A removable top panel for an unmanned helicopter, carrying its radiator and electronics.

Positions are (x; y) in mm from the centreline, midway between the masts.

- Surrounding skin: x = ±186, y = -900.5 and 780.5.
- Support: two rails, x = ±133 to ±158, with M5 screws at (±140; -845, 167, 720).
- Radiator, 7.5 kg: M5 at (±128; 235, 655). Below it hang 210 mm fans at (0; 335, 555) and 26 mm hose ports at (±93; 241).
- Flight computer: M5 at (±65; -705, -615).
- Radio: M5 at (-115, -25; -790).
- Aerial: M5 at (55, 105; -790).
- Covers: M5 screws from above at (±179; -880, -700, -520) and (±163; 30, 380, 755), with no access below.
- Cable grommets for 40 mm holes: (0; -545) and (-100; -872).
- Rain, salt air, vibration. 30 a year.

Every interface is a hole or an edge in one plane, so a flat laser-cut sheet does the whole job without a mould. I choose 5052-H32 aluminium, which stands salt air well, in 1.52 mm.

That thickness is enough because the rails do the carrying. The radiator's screws lie only 5 mm inside them, so its weight hardly bends the sheet.

The outline is 371 x 1,679 mm, which leaves 0.5 mm to the skin at the sides and 1 mm at the ends. One opening of 222 x 444 mm with 20 mm corners passes both fans and both hose ports. It clears the fans by 6 mm at the sides and 7 mm at the ends.

Screws into rails and equipment get 5.5 mm holes. The cover screws can't be reached from below, so their holes are 6.4 mm, for pressed-in M5 nuts. At x = ±179 six of them would lie only 6.5 mm from the sheet's edge, where such nuts need 7.1 mm, and pressing them in could bulge the edge into the 0.5 mm gap. So I put these six at x = ±178, which leaves 7.5 mm, and ask the cover's designer to move its six matching holes 1 mm inward too. That must be agreed before the sheet is made, since the screws won't go through holes that lie 1 mm out of line. The two cable holes are 40 mm.

CAD program (build123d, mm):

```python
"""Deck."""

from build123d import *

CLEAR = {3: 3.4, 4: 4.5, 5: 5.5, 6: 6.6, 8: 9, 10: 11, 12: 13.5}
STATIONS = (-845, -510, 167, 720)
DECK_POST_X = 140
NOSE_SEAM = -900
TAIL_SEAM = 780
DECK_X = 186
DECK_T = 1.52
HUMP = (((-1400, 0), (-1400, 80), (-1050, 112), (-595, 124), (-495, 0)), 172, 132, (-1352, -470))
AFT_COVER = (((-15, 0), (5, 66), (550, 77), (1100, 80), (1110, 0)), 156, 146, (-32, 1060))
COVER_FLANGE = 14
NUT_EDGE = 7.5  # from a clinch nut's middle to the sheet's edge, at least
HUMP_SCREWS, AFT_SCREWS = (-880, -700, -520), (30, 380, 755)
RADIATOR_Y = 445
RADIATOR_HOLES = (256, 420)
FAN_OPENING = (222, 444)
DECK_UNITS = {"Flight computer": ((150, 110, 48), (0, -660)), "Radio": ((110, 70, 30), (-70, -790)), "Aerial": ((70, 70, 22), (80, -790))}
TRAY_UNITS = {"Battery": ((190, 140, 120), (0, -1160)), "Engine controller": ((170, 70, 40), (0, -900))}
BELLY_UNITS = {"Radar altimeter": ((110, 70, 26), (-120, -330)), "Stop receiver": ((90, 60, 26), (-150, -60))}
UNITS = DECK_UNITS | TRAY_UNITS | BELLY_UNITS
DECK_GROMMET, DECK_GROMMET_AT = (32, 40, 46), ((0, -545), (-100, -872))  # bore, hole, outside
SIDES = (1, -1)


def outline(corners, radius=0, plane=Plane.XY):
    with BuildSketch() as sketch:
        Polygon(*corners, align=None)
        if radius:
            fillet(vertices(), radius)
    return plane * sketch.sketch


def symmetric(half):
    return [(x, y) for x, y in half if x] + [(-x, y) for x, y in reversed(half) if x]


def cover_screws(cover, rows):
    return [(side * min(cover[1] + COVER_FLANGE / 2, DECK_X - 0.5 - NUT_EDGE), y) for y in rows for side in SIDES]


def unit_holes(name):
    wide, deep, _ = UNITS[name][0]
    return [(side * (wide / 2 - 10), way * (deep / 2 - 10)) for side in SIDES for way in (SIDES if name == "Flight computer" else (0,))]


def unit_screws(*names):
    return [(UNITS[name][1][0] + x, UNITS[name][1][1] + y) for name in names for x, y in unit_holes(name)]


def radiator_screws():
    return [(side * RADIATOR_HOLES[0] / 2, RADIATOR_Y + way * RADIATOR_HOLES[1] / 2) for side in SIDES for way in SIDES]


def deck_posts():
    return [(side * DECK_POST_X, y) for y in (STATIONS[0], STATIONS[2], STATIONS[3]) for side in SIDES]


def holes(points, d):
    with Locations(*points):
        Circle(d / 2, mode=Mode.SUBTRACT)


with BuildPart() as part:
    with BuildSketch():
        add(outline(symmetric(((DECK_X - 0.5, NOSE_SEAM + 0.5), (DECK_X - 0.5, TAIL_SEAM - 0.5))), 2))
        with Locations((0, RADIATOR_Y)):
            RectangleRounded(*FAN_OPENING, 20, mode=Mode.SUBTRACT)
        holes(DECK_GROMMET_AT, DECK_GROMMET[1])
        holes(deck_posts() + radiator_screws() + unit_screws(*DECK_UNITS), CLEAR[5])
        holes(cover_screws(HUMP, HUMP_SCREWS) + cover_screws(AFT_COVER, AFT_SCREWS), 6.4)  # for M5 clinch nuts
    extrude(amount=DECK_T)

result = part.part
```
